- Closes the gear pocket in one flank of a sewer crawler and locates the outer bearing carriers of three axles.
- Datum: the middle axle, x along the flank, z across it. Axles at x = 0 and ±225 mm.
- Lies in a recess 3 mm deep with round ends of 30.7 mm radius about the end axles; must finish flush.
- Carrier spigots 31.94 mm in diameter at each axle. Their 64 mm flanges seal on the outer face.
- M3 threads in the hull at ±8 mm from each axle and at x = ±112.5, all at z = ±26.3.
- Two 3 mm pins in the hull at x = ±225, z = 26.3.
- A 1.5 mm seal cord lies behind it, 22.7 mm from the axle line, squeezed by 0.35 mm.
- Loads: 0.5 bar of gas from inside; up to 1,000 N radial at a carrier. Wet, abrasive sewage outside.
- 240 a year.

This is a flat lid that also sets bearing positions, so I laser cut it from 3 mm stainless 304 and then mill the shallow dish in its outer face, countersink four holes and finish the three 32 mm bores, the pin hole and the pin slot in one set-up. The laser alone would not hold bearing positions.

The pins stand 450 mm apart. Two round holes would fight any error over that length, so one is a 3.02 mm hole and the other a slot 0.6 mm longer, pointing at the first. The slot gives 0.3 mm each way along the plate and stays close across it.

Gas pressure lifts the plate between screw pairs 104.5 mm apart. Even at 2.5 mm thickness it bows about 0.05 mm, small against the cord's squeeze of 0.35 mm.

The outer face is dished by 0.5 mm between the axles. It keeps its full thickness within 60 mm of each axle, where the carriers seal, and on an 8 mm rib at each pair of countersunk screws.

The part in CadQuery (millimetres):

```python
"""Side plate, lying on its inner face about the middle axle: x runs along the flank, y across it (z in the brief) and z outward."""

import cadquery as cq

HALF = 42  # half the hull's width
WHEELBASE = 450
AXLES = (-WHEELBASE / 2, 0, WHEELBASE / 2)
PLATE = 39
PLATE_R = 30.5
PLATE_SCREW_Z = 26.3
PLATE_SCREWS = [(x, z) for x in (-WHEELBASE / 4, WHEELBASE / 4) for z in (-PLATE_SCREW_Z, PLATE_SCREW_Z)]
CARRIER_SCREWS = [(x, z) for x in (-8, 8) for z in (-PLATE_SCREW_Z, PLATE_SCREW_Z)]
PLATE_PINS = [(x, PLATE_SCREW_Z) for x in AXLES[::2]]
BOSS_R, RIB_W, DISH = 60, 8, 0.5  # the side plate's face is dished between its bosses and ribs
CLEAR = {1.6: 1.8, 2: 2.4, 2.5: 2.9, 3: 3.4, 4: 4.5, 5: 5.5, 6: 6.6}
PIN_HOLE = 3.02
PIN_FLOAT = 0.6  # the second pin has so much room in a slot that points at the first

top = HALF - PLATE
plate = (
    cq.Workplane("XY")
    .slot2D(WHEELBASE + 2 * PLATE_R, 2 * PLATE_R)
    .pushPoints([(x, 0) for x in AXLES])
    .circle(16)
    .pushPoints([(a + x, z) for a in AXLES for x, z in CARRIER_SCREWS])
    .circle(CLEAR[3] / 2)
    .pushPoints(PLATE_PINS[:1])
    .circle(PIN_HOLE / 2)
    .pushPoints(PLATE_PINS[1:])
    .slot2D(PIN_FLOAT + PIN_HOLE, PIN_HOLE)
    .extrude(top)
)

dish = (
    cq.Workplane("XY", origin=(0, 0, top - DISH))
    .rect(WHEELBASE, 2 * PLATE_R + 2)
    .extrude(DISH)
    .pushPoints([(x, 0) for x in AXLES])
    .circle(BOSS_R)
    .extrude(DISH, combine="cut")
    .pushPoints([(x, 0) for x, _ in PLATE_SCREWS[::2]])
    .rect(RIB_W, 2 * BOSS_R)
    .extrude(DISH, combine="cut")
)

# clearance holes for ISO 10642 heads
result = (
    plate.cut(dish)
    .copyWorkplane(cq.Workplane("XY", origin=(0, 0, top)))
    .pushPoints(PLATE_SCREWS)
    .cskHole(CLEAR[3], 2 * 1.12 * 3, 90)
)
```
